Inside a mains outlet, this part grips one flat plug blade, 6.35 × 1.52 mm, and carries up to 15 A from it to a bus wire. At friction anywhere from 0.2 to 0.45 the blade should need at least 6.5 N and at most 28 N to pull out.

The datum is the blade's centreline where it meets the cap that closes the outlet's back. The chamber is 9.2 mm long along the blade's width, has 5 mm free on either side of the blade's centreline, and 21.8 mm of height. The blade enters through a 2 mm slot at the top and stops 7.5 mm above the datum. Body and cap can clamp the part at both ends of the chamber. The bus, a 2.4 mm copper wire parallel to the blade's width, runs 7 mm below the datum. The cap has an opening 6 mm wide for reaching it, from 6 to 9.6 mm to one side of the blade. Each power strip takes 16, which makes 480,000 a year.

Spring force and current call for spring-hard phosphor bronze, tinned for soldering. At this volume it is stamped and closed on a multi-slide, with inside radii of 2 and 3 mm on 1 mm strip.

Two leaves, 8 mm wide, rise from a common foot and lean in by 15°. They are bent past touching, so that they press on each other; the drawn shape shows them 0.1 mm apart. A blade opens each by about 0.96 mm from its free shape, against 27 N. That holds 2 × 27 × 0.2 = 11 N at low friction and 24 N at high. Stress at the foot is 27 × 17.1 / (8 × 1² / 6) = 346 MPa, where the strip bears 550. A heel one degree off can raise a leaf to an estimated 34 N and the pull to 31 N, over the limit, so that angle needs control.

The lips flare to a 3 mm mouth, wider than the slot above. The foot runs out into a lug on one side and a tail on the other for clamping. The tail ends in a fork with a 2.5 mm slot, which leaves 0.1 mm for solder.

The part in OpenSCAD (millimetres):

```openscad
// Blade contact.

$fn = 96;

STRIP = 1;
CONTACT_R = 2;
KNEE_R = 3;
FOOT_W = 3.6;
LUG = 1.5;
STUB = 1.4;
LIP_L = 2.7;
FLARE = 25;
BUS_DROP = 7;

// the prongs are pinched over the bus, and drawn open
FORK_W = 5.2;
FORK_SLOT = 2.5;
FORK_ROOT = 3;
FORK_TIP = 2.4;
FORK_LEAD = 0.5;

eps = 0.01;

// The point at a length and an angle from another.
function polar(start, length, angle) = start + length * [cos(angle), sin(angle)];

// Points along an arc, both ends included.
function arc(centre, r, from, to) =
    let (steps = ceil($fn * abs(to - from) / 360))
    [for (i = [0:steps]) polar(centre, r, from + (to - from) * i / steps)];

// An outline closed by its own mirror image across the y axis.
function mirrored(half) =
    concat(half, [for (i = [len(half) - 1:-1:0]) [-half[i].x, half[i].y]]);

// Two spring leaves with a flared mouth on a common foot, which runs out into a lug and a forked tail for the bus.
module contact(width, leaf, lean, drop) {
    knee = KNEE_R + STRIP / 2;
    tail = -width / 2 - STUB - knee;

    rotate([90, 0, 90])
        linear_extrude(height = width, center = true)
            leaves(leaf, lean);

    rotate([90, 0, 0])
        linear_extrude(height = FOOT_W, center = true)
            strip(width, tail, tail + knee, drop);

    translate([tail, 0, -drop])
        rotate([90, 0, 90])
            linear_extrude(height = STRIP, center = true)
                prongs();
}

module leaves(leaf, lean) {
    inner = CONTACT_R;
    outer = CONTACT_R + STRIP;

    // centres of the bends at the heel and the throat
    heel = [FOOT_W / 2, outer];
    throat = polar(polar(heel, inner + outer, lean), leaf, 90 + lean);
    lip_in = polar(throat, inner, 180 - FLARE);
    lip_out = polar(throat, outer, 180 - FLARE);

    polygon(mirrored(concat(
        arc(heel, outer, -90, lean),
        arc(throat, inner, 180 + lean, 180 - FLARE),
        [polar(lip_in, LIP_L, 90 - FLARE), polar(lip_out, LIP_L, 90 - FLARE)],
        arc(throat, outer, 180 - FLARE, 180 + lean),
        arc(heel, inner, lean, -90)
    )));
}

module strip(width, tail, bend, drop) {
    back = tail - STRIP / 2;
    front = tail + STRIP / 2;
    end = FORK_ROOT - drop - eps; // runs a little into the prongs

    polygon(concat(
        [[width / 2 + LUG, 0], [width / 2 + LUG, STRIP]],
        arc([bend, -KNEE_R], KNEE_R + STRIP, 90, 180),
        [[back, end], [front, end]],
        arc([bend, -KNEE_R], KNEE_R, 180, 90)
    ));
}

module prongs() {
    difference() {
        polygon(mirrored(fork()));
        circle(d = FORK_SLOT);
    }
}

// One prong about the bus's middle, from the bottom of its slot round the tip to the tail's neck.
function fork() =
    let (slot = FORK_SLOT / 2, side = FORK_W / 2, neck = FOOT_W / 2)
    [
        [slot, 0],
        [slot, FORK_LEAD - FORK_TIP],
        [slot + FORK_LEAD, -FORK_TIP],
        [side, -FORK_TIP],
        [side, FORK_ROOT - side + neck],
        [neck, FORK_ROOT]
    ];

contact(width = 8, leaf = 13.8, lean = 15, drop = BUS_DROP);
```
